Turned by a sliding hand bar, this screw supplies the 9 kN thrust that drives a pin through a chain link. It runs in an M10 x 1.5 thread, 42 mm deep from the outer face of a hollow clamp screw, with a 90° countersink 12 mm across at its mouth; below that face, the crowned top of the pin lies at 10.5 mm when back and at 36.5 mm when it bottoms, and nothing on the screw may jam against the face before then. The bar is 6 mm round, must slide freely across the screw and is stopped by bulges 7.8 mm wide near its ends; it applies up to 18 N m, there is 28 mm of room above the face in the storage case, and the yearly need is 50,000.

Thrust and torque are modest for an M10 shank: 9000 N over a 52 mm² core is 170 MPa. What matters more is a hard end against the pin and a thread that doesn't scuff. C45 at 40 HRC does both. The screw is cold headed and thread rolled, and its cross hole is drilled before hardening; it is then blackened.

It is 38.5 mm long under the head, so 2 mm stay clear of the clamp screw's face when the pin bottoms. With the pin fully back, about 8.5 mm of full thread is already engaged. The end is flat, about 8 mm across, to suit the crowned pin.

The head is 12.5 mm across and 13 mm high. Its 6.3 mm hole lets the bar slide, stops the 7.8 mm bulges and leaves 3.1 mm of steel on each side. Both mouths are countersunk to 9.6 mm, which takes about 0.5 mm off the sides of the hole, where the round head falls away and the turning load presses the bar. A countersink of 8.2 mm would take off only 0.06 mm there, and the bar would bear on a sharp edge.

The part in CadQuery (millimetres):

```python
"""Press screw. Origin on the axis, under the head, which is up; 2 mm above the clamp screw's outer face when the pin bottoms."""

import cadquery as cq

SINK_ANGLE = 90
CLAMP_SHANK = 42
HEX_H = 10
FLOOR = 6.5
PRESS_D = 10  # ISO 261 M10
PRESS_PITCH, PRESS_RUNOUT, PRESS_TIP, UNDERHEAD_R = 1.5, 2.3, 0.5, 0.5
HEAD_D, HEAD_H, HEAD_EDGE_R, NECK_D = 12.5, 13, 0.8, 10.5
HEAD_GAP = 2  # the head stays clear of the clamp screw's outer face at the stroke's end, so that the screws don't lock together
CROSS_D, CROSS_SINK, CROSS_Z = 6.3, 9.6, 7  # the sink also breaks the hole's sides, where the round head falls away
COLLAR_H = 7.5
PIN_HEAD_H = 1.5
CLAMP_L = CLAMP_SHANK + HEX_H
PRESS_BLANK = PRESS_D - 0.65 * PRESS_PITCH
PIN_TOP = COLLAR_H + PIN_HEAD_H
PRESS_L = CLAMP_L + HEAD_GAP - FLOOR - PIN_TOP
CONE_H = (HEAD_D - NECK_D) / 2

part = (
    cq.Workplane("XZ")
    .moveTo(0, -PRESS_L)
    .lineTo(PRESS_BLANK / 2 - PRESS_TIP, -PRESS_L)
    .lineTo(PRESS_D / 2, 2 * PRESS_TIP - PRESS_L)
    .lineTo(PRESS_D / 2, -PRESS_RUNOUT)
    .lineTo(PRESS_BLANK / 2, -PRESS_RUNOUT)
    .lineTo(PRESS_BLANK / 2, -UNDERHEAD_R)
    .tangentArcPoint((PRESS_BLANK / 2 + UNDERHEAD_R, 0), relative=False)
    .lineTo(NECK_D / 2, 0)
    .lineTo(HEAD_D / 2, CONE_H)
    .lineTo(HEAD_D / 2, HEAD_H - HEAD_EDGE_R)
    .tangentArcPoint((HEAD_D / 2 - HEAD_EDGE_R, HEAD_H), relative=False)
    .lineTo(0, HEAD_H)
    .close()
    .revolve(360, (0, 0), (0, 1))
)

for plane, side in (("YZ", 1), ("ZY", -1)):
    part = part.copyWorkplane(
        cq.Workplane(plane, origin=(side * HEAD_D / 2, 0, CROSS_Z))
    ).cskHole(CROSS_D, CROSS_SINK, SINK_ANGLE, depth=HEAD_D / 2)

result = part
```
